We need the cover that closes a micro servo from below, over its circuit board and the rear of its motor. Take the case's centre as origin and the cover's underside as Z 0; sizes in mm.

It meets a 23×12 case at Z 7.7, whose locating lips reach 0.9 down inside. Four 1.2 screws on 20.4×9.4 enter from below and clamp the whole stack; their heads are 2.3 across and 1 high, and may stand out by 0.5.

Inside are a 10 mm motor at X 5.55, with terminals down to Z 1.05 and their wires to Z 0.95, and a board from X −10.45 to 0.1, 9.9 wide, underside at Z 2.3. A 9.5×6×0.8 foam pad on your floor presses the board up by the parts under it, which are 0.8 to 0.9 high. It bears against four fingers of the case, 0.9 wide, which run down inside your side walls at X −8.3 and −3.2 to the board's top at Z 3.1. The board must survive hard landings. A soft grommet, 4.8×2.4 in the wall, leaves at the −X end, centred on Z 6.8. Yearly need: 30,000.

The motor sets the inside. A 10 mm can in a 12 mm case leaves room for 0.8 mm walls, and its wires at Z 0.95 allow a floor of 0.9 mm with 0.05 mm to spare. At 30,000 a year I mould it in PA6-GF30, with 0.5° of draft and a straight pull.

Solid corner columns take the screws' clamping force from the floor up to the seam, so the thin walls don't carry it alone. Corner reliefs 0.5 mm deep sink half of each head.

Four short ribs rise to Z 2.1, which is 0.2 mm under the board. They don't touch it in normal use, but catch its edges in a hard landing.

The grommet's notch is open to the seam. The grommet can then be laid in with its lead already threaded, and closing the case traps it.

The part in CadQuery (millimetres):

```python
"""Bottom cover."""

import math
import cadquery as cq

LENGTH = 23
WIDTH = 12
CORNER_R = 1
BOTTOM_EDGE = 0.25
SEAM_EDGE = 0.08
LOWER_SEAM = 7.7
DRAFT = 0.5
WALL = 0.8
FLOOR = 0.9
INSIDE_R = 0.3
ROOM_R = 0.45
SCREW_PITCH = (20.4, 9.4)
RELIEF_R, RELIEF_DEPTH = 1.2, 0.5
SCREW_CLEAR = 1.3
COLUMN_R = 1.4
BOARD_Z = 2.3
BOARD_PLAY = 0.2
BOARD_RIB_X, BOARD_RIB_Y, BOARD_RIB_T = (-8.3, -3.2), 4.3, 0.9
LEAD_Z = 6.8
GROMMET_R = 0.7
GROMMET_NOTCH = (WALL, 4.8, 2.4)
ON_BASE = (True, True, False)


def lean(height):
    return height * math.tan(math.radians(DRAFT))


def room(inset=0.0):
    """The case's inside in plan: within the walls, less the four screw columns."""
    half_l, half_w, radius = LENGTH / 2 - WALL - inset, WIDTH / 2 - WALL - inset, COLUMN_R + inset
    return (
        cq.Sketch()
        .rect(2 * half_l, 2 * half_w)
        .rarray(SCREW_PITCH[0] + 2 * radius, SCREW_PITCH[1] + 2 * radius, 2, 2)
        .rect(4 * radius, 4 * radius, mode="s")
        .reset()
        .vertices("not (>X or <X or >Y or <Y)")
        .fillet(radius)
        .reset()
        .vertices(">X or <X or >Y or <Y")
        .fillet(ROOM_R - inset)
        .reset()
    )


def hollow(mouth, floor):
    """The room between two heights, drafted from its mouth and rounded at its floor."""
    plans = [room(lean(abs(z - mouth))).moved(cq.Location(cq.Vector(0, 0, z))) for z in (mouth, floor)]
    return (
        cq.Workplane("XY")
        .placeSketch(*plans)
        .loft(ruled=True)
        .faces(">Z" if floor > mouth else "<Z")
        .edges()
        .fillet(INSIDE_R)
    )


cover = (
    cq.Workplane("XY", origin=(0, 0, LOWER_SEAM))
    .transformed(rotate=(180, 0, 0))
    .placeSketch(cq.Sketch().rect(LENGTH, WIDTH).vertices().fillet(CORNER_R).reset())
    .extrude(LOWER_SEAM, taper=DRAFT)
    .faces(">Z")
    .edges()
    .chamfer(SEAM_EDGE)
)

# reliefs for the screw heads
reliefs = (
    cq.Workplane("XY")
    .rarray(SCREW_PITCH[0] + 2 * RELIEF_R, SCREW_PITCH[1] + 2 * RELIEF_R, 2, 2)
    .rect(4 * RELIEF_R, 4 * RELIEF_R)
    .extrude(RELIEF_DEPTH)
    .edges("|Z")
    .fillet(RELIEF_R)
)
cover = cover.cut(reliefs).faces("<Z").edges().fillet(BOTTOM_EDGE)
cover = cover.cut(hollow(LOWER_SEAM, FLOOR))

# ribs that catch the board in a knock
ribs = (
    cq.Workplane("XY", origin=(0, 0, FLOOR))
    .pushPoints([(x, side * (WIDTH / 2 - WALL + BOARD_RIB_Y) / 2) for x in BOARD_RIB_X for side in (1, -1)])
    .box(BOARD_RIB_T, WIDTH / 2 - WALL - BOARD_RIB_Y, BOARD_Z - BOARD_PLAY - FLOOR, centered=ON_BASE)
)
cover = cover.union(ribs)

# the grommet's notch, open to the seam
notch = (
    cq.Workplane("XY", origin=(-LENGTH / 2, 0, LEAD_Z - GROMMET_NOTCH[2] / 2))
    .box(2 * WALL, GROMMET_NOTCH[1], 2 * GROMMET_NOTCH[2], centered=(False, True, False))
    .edges("|X")
    .fillet(GROMMET_R)
)
cover = cover.cut(notch)

screw_holes = cq.Workplane("XY").rarray(*SCREW_PITCH, 2, 2).circle(SCREW_CLEAR / 2).extrude(LOWER_SEAM)
result = cover.cut(screw_holes)
```
